- Carries the fixed covers round one end of a machine pedestal. Both ends use the same frame.
- Datum: x = 0 in the middle, y = 0 on the covers' outer end face, z = 0 on the floor.
- Covers: 1.52 mm thick, outer sides at x ±160.
- M5 × 8 button-head screws through the end: x ±104, z 137, 397, 475, 707. Through each side: y 78 at z 137 and 707; y 167 at z 137, 405, 467 and 707.
- Base plate: top at z 105.9, M6 threads at x ±127, y 19.
- Inlets at one end: M20 at x 92, z 175; M14 at x 92, z 215.
- A sleeve slides up and down inside: keep outside y 12 and x ±148 above z 600. Its edge strip comes down to z 716.
- Switchgear behind must be reachable from the front and the sides.
- Load: people leaning on the covers. 120 a year.

All cover screws lie on three faces of a box, so one channel can carry them: a wall across the end and two sides that reach back to y = 178, past the last screws.

I use 2.28 mm sheet with M5 clinch nuts. The wall and its nuts reach only to y = 5.8, but the cover screws, 8 mm long, end at y = 8, and at x = ±152 in the sides, so the sliding sleeve keeps 4 mm. Longer screws would use that up. The top stops at z = 715, just under the sleeve's edge strip.

Large openings give access: 180 × 446 mm in front and 125 × 510 mm in each side. The strips that remain hold the nuts. Two tabs, 40 mm wide, bend inward onto the base and take the M6 screws.

Every frame gets both inlet holes, 20.4 and 14.4 mm. One blank then serves both ends, and a cover hides the unused pair. Laser cutting places all the holes in one go; zinc plating keeps the screw contacts conductive for earthing.

The part in build123d (millimetres):

```python
"""End frame. One blank serves both ends: the near one leaves the inlets' holes empty."""

from build123d import *

SKIN = 1.52
FRAME = 2.28
PLATE_M = 15.88
CLEAR = {3: 3.4, 4: 4.5, 5: 5.5, 6: 6.6, 8: 9, 10: 11, 12: 13.5, 16: 17.5, 20: 22}  # ISO 273 clearance holes
CLINCH = {4: 5.4, 5: 6.4}  # holes for self-clinching nuts
HALF = 160
INSIDE = HALF - SKIN
LOW_Z, TOP_Z = 137, 707
END_X, END_ZS = 104, (LOW_Z, 397, 475, TOP_Z)
CORNER_SCREWS = [(78, LOW_Z), (78, TOP_Z)]  # (y, z)
EDGE_Y, EDGE_ZS = 167, (LOW_Z, 405, 467, TOP_Z)
BASE_Z = 90
BASE_TOP = BASE_Z + PLATE_M
FRAME_TOP = 715
FOOT_TAB = 30
TAB_HOLE = 19
END_FLANGE = 178
LEG_TAB_X = 127
INLET_X = 92
INLETS = {20: 175, 14: 215}
UP = (0, 0, 1)
RIGHT = (1, 0, 0)
LEFT = (-1, 0, 0)
FRONT = (0, -1, 0)
UNDER = (Align.CENTER, Align.CENTER, Align.MAX)


def row(way, points):
    """Places whose z points that way."""
    return [Plane(origin=p, z_dir=way).location for p in points]


def level(z, points, way=UP):
    return row(way, [(x, y, z) for x, y in points])


def across(y, points, way=FRONT):
    return row(way, [(x, y, z) for x, z in points])


def beside(x, points):
    return row(RIGHT if x > 0 else LEFT, [(x, y, z) for y, z in points])


def holes(places, d, depth):
    with Locations(*places):
        Cylinder(d / 2, depth, align=UNDER, mode=Mode.SUBTRACT)


def front(y):
    """A sketch plane with x and z; it extrudes toward -y."""
    return Plane.XZ.offset(-y)


def window(plane, at, w, h, radius):
    with BuildSketch(plane) as s:
        with Locations(at):
            RectangleRounded(w, h, radius)
    return s.sketch


def folded(plane, points, t):
    """The section of bent sheet that lies to the left of a path; the inside radius is one thickness."""
    path = [Vector(*p) for p in points]
    normals = [Vector(-(b - a).Y, (b - a).X).normalized() * t for a, b in zip(path, path[1:])]
    mitres = [(m + n) / (1 + m.dot(n) / t**2) for m, n in zip(normals, normals[1:])]
    other = [p + by for p, by in zip(path, [normals[0], *mitres, normals[-1]])]
    with BuildSketch(plane) as s:
        with BuildLine():
            Polyline(*path, *other[::-1], close=True)
        make_face()
        for p, q, m, n in zip(path[1:], other[1:], normals, normals[1:]):
            for corner, radius in zip((p, q) if m.cross(n).Z > 0 else (q, p), (2 * t, t)):
                fillet(s.vertices().sort_by_distance(corner)[0], radius)
    return s.sketch


def foot_tab(x0, x1, y=0):
    """The flange by which a cover frame stands on the base."""
    extrude(folded(Plane.YZ.offset(x0), [(y, BASE_TOP + 4 * FRAME), (y, BASE_TOP), (y + FOOT_TAB, BASE_TOP)], FRAME), x1 - x0, dir=RIGHT)


def frame_channel(half, y, flange, top):
    """A wall across the pedestal with a flange along each side."""
    z0 = BASE_TOP + 2 * FRAME
    extrude(folded(Plane.XY.offset(z0), [(-half, flange), (-half, y), (half, y), (half, flange)], FRAME), top - z0, dir=UP)


LEG_TABS = level(BASE_TOP + FRAME, [(s * LEG_TAB_X, TAB_HOLE) for s in (-1, 1)])
SIDE_NUTS = CORNER_SCREWS + [(EDGE_Y, z) for z in EDGE_ZS]
END_NUTS = across(SKIN, [(s * END_X, z) for s in (-1, 1) for z in END_ZS]) + beside(-INSIDE, SIDE_NUTS) + beside(INSIDE, SIDE_NUTS)


def legs(y):
    """The two tabs by which a frame stands on the base."""
    for s in (-1, 1):
        foot_tab(s * LEG_TAB_X - 20, s * LEG_TAB_X + 20, y)
    holes(LEG_TABS, CLEAR[6], FRAME)


with BuildPart() as p:
    frame_channel(INSIDE, SKIN, END_FLANGE, FRAME_TOP)
    legs(SKIN)
    extrude(window(front(SKIN + FRAME), (0, 467), 180, 446, 12), FRAME, mode=Mode.SUBTRACT)
    extrude(window(Plane.YZ, (86, 422), 125, 510, 12), HALF, both=True, mode=Mode.SUBTRACT)
    holes(END_NUTS, CLINCH[5], FRAME)
    for d, z in INLETS.items():
        holes(across(SKIN, [(INLET_X, z)]), d + 0.4, FRAME)

result = p.part
```
